A folding garden chair has a front and a rear pair of legs. Each pair needs a member low down that keeps the two legs parallel when the chair is pushed sideways.

- Distance between the legs' inner faces: 551 mm, in both pairs.
- Front legs: flat-sided aluminium tube, 27 mm deep and 25 wide. Rear legs: oval aluminium tube, 44 deep and 25 wide. One design must suit both.
- Where the member joins them, the legs of the open chair lean at 63° to the floor at the rear and about 64° at the front.
- It may not stand out beyond the legs' depth.
- Load: up to 80 Nm at each end, in the plane of the two legs.
- The leg frame is joined permanently, then coated in an oven at about 200 °C.
- Outdoor use, in rain.
- 40,000 a year.

The load is bending in the plane of the legs, so the section should be deep along the leg and slim across it. I choose a flat oval 6063-T6 extrusion, 30 × 15 mm, sawn square to 551 mm and TIG welded. The 15 mm side fits within the 27 mm leg and meets the oval leg near its flattest part, where the gap at the edges is under 1 mm.

Welding softens the metal exactly where the moment is greatest. With a 4 mm wall the section modulus is about 1,330 mm³, so 80 Nm gives 60 MPa, against roughly 65 that softened 6063 bears. That is a slim reserve, and the reason for so thick a wall.

Once both ends are welded the bar is a closed vessel. A 3 mm hole in the middle of the lower rounded edge lets air out in the oven and drains the bar, as it reaches the lowest point of the bore. A hole in a flat side would not drain it: the flat sides lean with the legs, so even with the hole on the lower side, water would stand about 7 mm deep below it. Both bars are welded in with the hole toward the feet; apart from the hole the bar is the same either way up, so one design still suits both pairs. A sideways push hardly bends the bar at mid-length, so the hole does no harm there.

CAD program (CadQuery, mm):

```python
"""Crossbar."""

import cadquery as cq

LEG_Z = 288
BAR_WALL = 4
VENT_D = 3
LEG_W = 25
BAR_DEPTH = 30
BAR_W = 15

LEG_IN = LEG_Z - LEG_W / 2
BAR_LENGTH = 2 * LEG_IN

bar = (
    cq.Workplane("YZ")
    .slot2D(BAR_DEPTH, BAR_W)
    .slot2D(BAR_DEPTH - 2 * BAR_WALL, BAR_W - 2 * BAR_WALL)
    .extrude(BAR_LENGTH)
)

# vent and drain, in the middle of the rounded edge that is welded in toward the feet
vent = (
    cq.Workplane("XZ", origin=(BAR_LENGTH / 2, 0, 0))
    .circle(VENT_D / 2)
    .extrude(BAR_DEPTH)  # toward -Y, from the bore out through one wall
)

result = bar.cut(vent)
```
